A gripper's push rod moves both jaws through this one cross piece, 50 a year. The rod ends in a tongue 6 mm thick with a 6 mm hole; on each side of it sits a block 5.7 mm thick with a 6 mm bore, which swings by 20° either way. A full grip loads each block with up to 734 N, square to the bore. The stack slides between two cheeks 18 mm apart, which hold the piece in endwise. For service it has to come out through a 6.2 mm hole in one cheek, where only its end face can be reached. That hole lies 5 mm behind the piece's stroke, and meets it only when the cheeks are drawn forward. It runs wetted by sea water.

The bores leave little choice of shape, so strength and removal decide the rest. I turn the pin from 316 stainless for sea water.

It is 5.95 mm in diameter, a sliding fit in rod and blocks, and 17.8 mm long, so the cheeks trap it with 0.2 mm of play. No clip or head is needed. Small chamfers lead it in.

Each block presses on it with 734 / (5.95 × 5.7) = 22 MPa. Bending is worst in the middle of the tongue, as the pin is loose in it and bears along its whole 6 mm: 734 N × (3.05 + 1.5) mm on a modulus of 20.7 mm³ is 161 MPa, about four fifths of the yield stress of annealed 316, 205 MPa. It holds, but with only a quarter to spare.

The hole in one end stops 2 mm short of that middle. At the tongue's face it leaves a modulus of 20 mm³, and the stress there is 112 MPa. An M3 thread, 5 mm deep, takes a screw by which the pin is drawn out, since nothing else of it can be gripped.

The model, in CadQuery:

```python
"""Jaw pin. As long as the jaws are thick, so that the head's two cheeks shut it in."""

import cadquery as cq

PITCH = {2: 0.4, 3: 0.5, 4: 0.7, 5: 0.8, 6: 1, 10: 1.5}
PIN_D = 6
JAW_T = 17.8


def tap(d, depth):
    """Blind tapped holes, drilled two pitches deeper."""
    core = d - PITCH[d]
    drilled = depth + 2 * PITCH[d]
    return (
        cq.Workplane("XZ")
        .polyline([
            (0, 0),
            (d / 2, 0),
            (d / 2, depth),
            (core / 2, depth),
            (core / 2, drilled),
            (0, drilled + 0.3 * core),
        ])
        .close()
        .revolve(360, (0, 0), (0, 1))
    )


PIN_DRAW = (3, 5)  # the thread by which the pin is drawn

result = (
    cq.Workplane("XY")
    .circle((PIN_D - 0.05) / 2)
    .extrude(JAW_T)
    .edges("%CIRCLE")
    .chamfer(0.3)
    .cut(tap(*PIN_DRAW))
)
```
